This is the elbow of a 50 kg robot arm. It joins the J3 drive to the forearm's J4 drive and encloses the wrist gears. Axes: x along the forearm, y along J3. J3 lies at x = 0, z = -250.

Interfaces:
- J3 reducer, entering from +y: pilot 198, sixteen M10 on 220, seat at y = 172.
- J3 motor, from -y: pilot 110, four M8 on 145, face at y = 92.
- J4 reducer: pilot 182, eight M8 on 208, seat at x = 202.
- Motor plate closing the rear at x = 75. Its three pinions, up to 63 mm across, stand 75 mm from the x axis: below, upper left and upper right. They mesh with wheels up to 111 mm across.
- Cable strap, on top of the gear case: three M6 at x = 156, y = -62, 4 and 70, on a flat at z = 96.

The lower arm starts at y = 202. Its 50 mm stop cushion circles J3 at radius 166, y = 177 to 197, from 95° to 345° (x towards z), and must be caught 3° beyond. Peaks: 4,000 N m at J3, 3,000 N m tilting at J4. 150 yearly.

Two drives at right angles, a closed gear room and stop ledges make a shape that would need many welded pieces. At 150 a year a sand casting is the better way. It is ductile iron, because the ledges take blows that could crack grey iron.

The shape is a drum round J3, a gear case round the forearm's axis, and a web between them that is hollowed from its inner side. The gear case follows the three pinions, wide above and narrow below. Its sides thin from 18 mm at the motor plate to 16 mm in front, and its front wall is 9 mm thick. In front, a round nose of 113 mm radius leaves 22 mm of iron round the J4 pilot for its M8 threads. The wall that carries the J3 motor is 21 mm thick.

The drum ends at y = 200, 2 mm short of the lower arm. Two ledges catch the stop cushion.

Nine M6 threads hold the motor plate. Two 6 mm dowels, 234 mm apart, place it, since the pinions' centres depend on it. All seats are milled after casting.

The part in CadQuery (millimetres):

```python
"""Elbow housing."""

import math
import cadquery as cq

X, Y, Z = cq.Vector(1, 0, 0), cq.Vector(0, 1, 0), cq.Vector(0, 0, 1)
SIDES = (-1, 1)
PITCH = {3: 0.5, 4: 0.7, 5: 0.8, 6: 1, 8: 1.25, 10: 1.5, 12: 1.75, 16: 2, 20: 2.5}  # ISO 261, coarse
LEAD_IN = 0.5
O_RING, GROOVE_WIDTH, GROOVE_DEPTH = 2, 3, 1.5


def facing(way, at=cq.Vector(0, 0, 0)):
    return cq.Plane(at, Y if abs(way.x) > 0.5 else X, way)


def polar(radius, angle):
    return radius * math.cos(math.radians(angle)), radius * math.sin(math.radians(angle))


def ring(way, at, circle, count, start=0):
    return [facing(way, at).toWorldCoords(polar(circle / 2, start + 360 * k / count)) for k in range(count)]


def grid(xs, ys, zs):
    return [cq.Vector(x, y, z) for x in xs for y in ys for z in zs]


def row(count, pitch):
    return [(k - (count - 1) / 2) * pitch for k in range(count)]


# Holes are (points, way, steps), each step a diameter and a depth
def tapped(points, way, d, depth):
    pitch = PITCH[d]
    return points, way, [(d, depth), (round(d - pitch + 0.01, 1), depth + 3 * pitch)]


def plug_taps(points, way, depth):
    return points, way, [(8, depth)]  # DIN 908


def gauge_hole(at, way):
    """One on each side of a joint: the two pins of the mastering gauge enter both only at the axis' zero."""
    return [at], way, [(4, 6)]


def eye_seats(points, way, spot):
    """Spot faces, so deep under these points of a cast face, and threads for DIN 580 eye bolts, which are fitted only to lift."""
    return (points, way, [(32, spot)]), tapped([p - way * spot for p in points], way, 12, 22)


ELBOW_OFFSET = 250
FOLDS = (-85, 165)
OVERRUN, STOP_RING = 3, 50


def stop_face(centre, radius, angle, sense):
    """The inner and outer end (x, z) of the ledge that a stop ring meets, OVERRUN past this angle."""
    angle += sense * OVERRUN
    dx, dz = polar(STOP_RING / 2, angle + 90 * sense)
    ends = [polar(r, angle) for r in (radius - 40, radius + 9)]
    return [(centre.x + x + dx, centre.z + z + dz) for x, z in ends]


MEDIUM = {"pilot": 110, "circle": 145, "screw": 8, "seal": 118}
# case_bolts: circle, count, d
J3_UNIT = {"outside": 238, "pilot": 198, "seat": 50, "case_bolts": (220, 16, 10)}
J4_UNIT = {"pilot": 182, "case_bolts": (208, 8, 8)}  # sized by the forearm's tilting moment: 750 N m at rest, 3000 at J3's peak

ELBOW_R = 138
J3_RIM = 200
J3_FACE = 222
J3_STOP_R = 166
J3_AT, J3_MOTOR_Y, J3_MOTOR_PAD, J3_WALL = Z * -ELBOW_OFFSET, 92, 184, 21
BOX_X = 75
BOX_END = 174
NOSE_END = 202
BOX_HALF, BOX_TOP, BOX_KNEE, BOX_KEEL, BOX_BOTTOM, BOX_CORNER = 132, 100, -45, 62, -140, 32
BOX_STEP, BOX_WALL, NOSE_BORE, NOSE_R, NOSE_TURN = 6, 18, 150, 113, 22.5
BOX_RIBS = [(s * y, z) for s in SIDES for y, z in ((42, 85), (117, 10))]
ELBOW_J3_SEAT = (J3_AT + Y * J3_RIM, Y, [(J3_UNIT["outside"] + 2, J3_RIM - J3_FACE + J3_UNIT["seat"]), (J3_UNIT["pilot"], 52)])
ELBOW_J3_TAPS = tapped(ring(Y, J3_AT + Y * (J3_FACE - J3_UNIT["seat"]), *J3_UNIT["case_bolts"][:2]), Y, 10, 20)
J3_MOTOR = J3_AT + Y * J3_MOTOR_Y
ELBOW_MOTOR_SEAT = (J3_MOTOR, -Y, [(MEDIUM["pilot"], J3_WALL + 2)])
ELBOW_MOTOR_TAPS = tapped(ring(-Y, J3_MOTOR, MEDIUM["circle"], 4, 45), -Y, MEDIUM["screw"], 13)
ELBOW_PLUGS = plug_taps(ring(-Y, J3_MOTOR, 164, 2), -Y, J3_WALL)
J4_SEAT_DEPTH = 27
ELBOW_J4_SEAT = (X * NOSE_END, X, [(J4_UNIT["pilot"], J4_SEAT_DEPTH)])
ELBOW_J4_TAPS = tapped(ring(X, X * NOSE_END, *J4_UNIT["case_bolts"][:2], NOSE_TURN), X, 8, 14)
J3_LEDGES, J3_LEDGE_YS = [stop_face(J3_AT, J3_STOP_R, 180 + fold, s) for s, fold in zip(SIDES, FOLDS)], (160, 194)
ELBOW_GAUGES = [gauge_hole(J3_AT + cq.Vector(-ELBOW_R, J3_RIM - 10, 0), -X), gauge_hole(cq.Vector(NOSE_END - 10, 0, NOSE_R), Z)]
WEB_END, WEB_RECESS, WEB_RECESS_AT, WEB_LEAN = NOSE_END - 4, (54, 46, 8), cq.Vector(120, 151, -88), 27
ELBOW_EYE = eye_seats([cq.Vector(WEB_END, 110, -103)], X, 2)  # it hangs nose up, with J3 level
BOX_SCREWS = [(s * y, z) for s in SIDES for y, z in ((117, 67), (117, 10), (100, -63), (70, -105))] + [(0, 85)]
ELBOW_PLATE_TAPS = tapped([cq.Vector(BOX_X, y, z) for y, z in BOX_SCREWS], -X, 6, 14)
ELBOW_DOWELS = (grid([BOX_X], row(2, 234), [-28]), -X, [(6, 12), (5.8, 14)])
STRAP_X = 156
STRAP_Z = 96
ELBOW_STRAP_TAPS = tapped(grid([STRAP_X], (-62, 4, 70), [STRAP_Z]), Z, 6, 10)


def outline(corners):
    """A sketch through corners (u, v) or (u, v, radius)."""
    area = sum(a[0] * b[1] - a[1] * b[0] for a, b in zip(corners, [*corners[1:], corners[0]]))
    points = [cq.Vector(c[0], c[1], 0) for c in corners][::1 if area > 0 else -1]
    sketch = cq.Sketch().face(cq.Wire.makePolygon(points, close=True))
    for u, v, radius in (c for c in corners if len(c) == 3):
        sketch = sketch.vertices(cq.selectors.NearestToPointSelector((u, v, 0))).fillet(radius).reset()
    return sketch


def oblong(width, height, radius):
    return outline([(u * width / 2, v * height / 2, radius) for u, v in ((-1, -1), (1, -1), (1, 1), (-1, 1))])


def spin(corners, way=Z, at=cq.Vector(0, 0, 0)):
    """Revolves corners (along, radius) or (along, radius, fillet) about the line through at."""
    plane = cq.Plane(at, way, way.cross(facing(way).xDir))
    return cq.Workplane(plane).placeSketch(outline(corners)).revolve(360, (0, 0, 0), (1, 0, 0))


def rod(d, start, end):
    return cq.Workplane("YZ", origin=(start, 0, 0)).circle(d / 2).extrude(end - start)


def blend(sections, ruled=False):
    """A loft through sections (x, corners), with corners (y, z, radius)."""
    sketches = [outline(corners).moved(cq.Location(cq.Vector(0, 0, x))) for x, corners in sections]
    return cq.Workplane("YZ").placeSketch(*sketches).loft(ruled=ruled)


def drill(body, *groups):
    for points, way, steps in groups:
        for d, depth in steps:
            tools = [cq.Solid.makeCylinder(d / 2, depth, p, -way) for p in points]
            body = body.cut(cq.Workplane().newObject(tools))
    return body


def bore(body, *bores):
    """Each step has a lead-in at its mouth."""
    for at, way, steps in bores:
        corners, top = [(0, 0)], 0
        for d, depth in steps:
            corners += [(-top, d / 2 + LEAD_IN), (-top - LEAD_IN, d / 2), (-depth, d / 2)]
            top = depth
        body = body.cut(spin(corners + [(-top, 0)], way, at))
    return body


def groove(body, at, way, d):
    inside, outside = ((d + O_RING) / 2 + r for r in row(2, GROOVE_WIDTH))
    return body.cut(spin([(0, inside), (0, outside), (-GROOVE_DEPTH, outside), (-GROOVE_DEPTH, inside)], way, at))


def gear_case_corners(inset):
    """(y, z, radius) round the three wrist pinions."""
    radius = max(BOX_CORNER - inset, 6)
    half = [(BOX_KEEL - inset / 2, BOX_BOTTOM + inset), (BOX_HALF - inset, BOX_KNEE + inset / 3), (BOX_HALF - inset, BOX_TOP - inset)]
    return [(y, z, radius) for y, z in half] + [(-y, z, radius) for y, z in half[::-1]]


def elbow_skin():
    skin = blend([(BOX_X, gear_case_corners(BOX_STEP)), (BOX_END, gear_case_corners(BOX_STEP + 3))])
    skin = skin.faces(">X").edges().fillet(10)
    skin = skin.union(spin([(BOX_END - 20, 0), (BOX_END - 20, 88), (BOX_END - 6, 95), (BOX_END - 3, STRAP_Z), (BOX_END - 3, NOSE_R, 2), (NOSE_END, NOSE_R), (NOSE_END, 0)], X))
    for y, z in BOX_RIBS:
        skin = skin.union(spin([(BOX_X, 0), (BOX_X, 14.5), (136, 13, 10), (136, 0)], X, cq.Vector(0, y, z)))
    for (inner, outer), back in zip(J3_LEDGES, ((24, -4), (4, 22))):
        heel = tuple(i + b * 2 - (o - i) * 0.4 for i, o, b in zip(inner, outer, back))
        ledge = outline([inner, outer, (outer[0] + back[0], outer[1] + back[1], 8), heel])
        skin = skin.union(cq.Workplane("XZ", origin=(0, J3_LEDGE_YS[1], 0)).placeSketch(ledge).extrude(J3_LEDGE_YS[1] - J3_LEDGE_YS[0]))
    skin = skin.union(spin([(J3_MOTOR_Y, 0), (J3_MOTOR_Y, J3_MOTOR_PAD / 2), (J3_MOTOR_Y + 5, 123, 10), (150, ELBOW_R, 80), (J3_RIM, ELBOW_R), (J3_RIM, 0)], Y, J3_AT))
    web = [(0, [(120, -125), (140, -112), (180, -135), (180, -240), (116, -240), (122, -180)]),
           (BOX_X + 2, [(86, -128), (137, -48), (180, -135), (180, -262), (110, -262), (106, -186)]),
           (BOX_X + 8, [(52, -120), (126, -38), (180, -134), (180, -262), (110, -262), (106, -186)]),
           (135, [(50, -118), (126, -36), (170, -130), (170, -258), (104, -258), (96, -190)]),
           (WEB_END, [(42, -76), (90, -30), (128, -74), (128, -122), (76, -130), (56, -104)])]
    skin = skin.union(blend([(x, [(*c, 9) for c in corners]) for x, corners in web], ruled=True))
    lean = cq.Vector(0, *polar(1, WEB_LEAN))
    skin = skin.cut(cq.Workplane(facing(-lean, WEB_RECESS_AT + lean * 6)).placeSketch(oblong(*WEB_RECESS)).extrude(13, taper=15))
    strap = outline([(BOX_X, -80), (BOX_END - 6, -77, 6), (BOX_END - 6, 85, 6), (BOX_X, 88)])
    return skin.union(cq.Workplane("XY", origin=(0, 0, STRAP_Z - 12)).placeSketch(strap).extrude(12))


def elbow_room():
    room = blend([(BOX_X, gear_case_corners(BOX_STEP + BOX_WALL)), (BOX_END - 9, gear_case_corners(BOX_STEP + BOX_WALL + 1))])
    room = room.faces(">X").edges().fillet(5)
    room = room.union(rod(NOSE_BORE, BOX_END - 20, NOSE_END))
    room = room.union(rod(J4_UNIT["pilot"] - 6, NOSE_END - J4_SEAT_DEPTH + 3, NOSE_END))
    floor = J3_MOTOR_Y + J3_WALL
    return room.union(spin([(floor, 0), (floor, 108, 6), (138, 114, 6), (142, 102), (152, 102), (152, 0)], Y, J3_AT))


def elbow_pocket():
    # hollows the web from its inner side
    rows = [(94, [(62, -142), (117, -77), (155, -138), (155, -156), (62, -160)]),
            (132, [(60, -142), (117, -77), (156, -150), (156, -205), (60, -205)]),
            (165, [(60, -140), (112, -88), (134, -112), (134, -160), (60, -160)])]
    return blend([(x, [(*c, 5) for c in corners]) for x, corners in rows], ruled=True)


housing = elbow_skin().cut(elbow_room()).cut(elbow_pocket())
housing = bore(housing, ELBOW_J3_SEAT, ELBOW_MOTOR_SEAT, ELBOW_J4_SEAT)
housing = drill(housing, ELBOW_J3_TAPS, ELBOW_MOTOR_TAPS, ELBOW_PLUGS, ELBOW_J4_TAPS, ELBOW_PLATE_TAPS, ELBOW_DOWELS, ELBOW_STRAP_TAPS, *ELBOW_GAUGES, *ELBOW_EYE)
housing = groove(housing, J3_MOTOR, -Y, MEDIUM["seal"])

result = housing
```
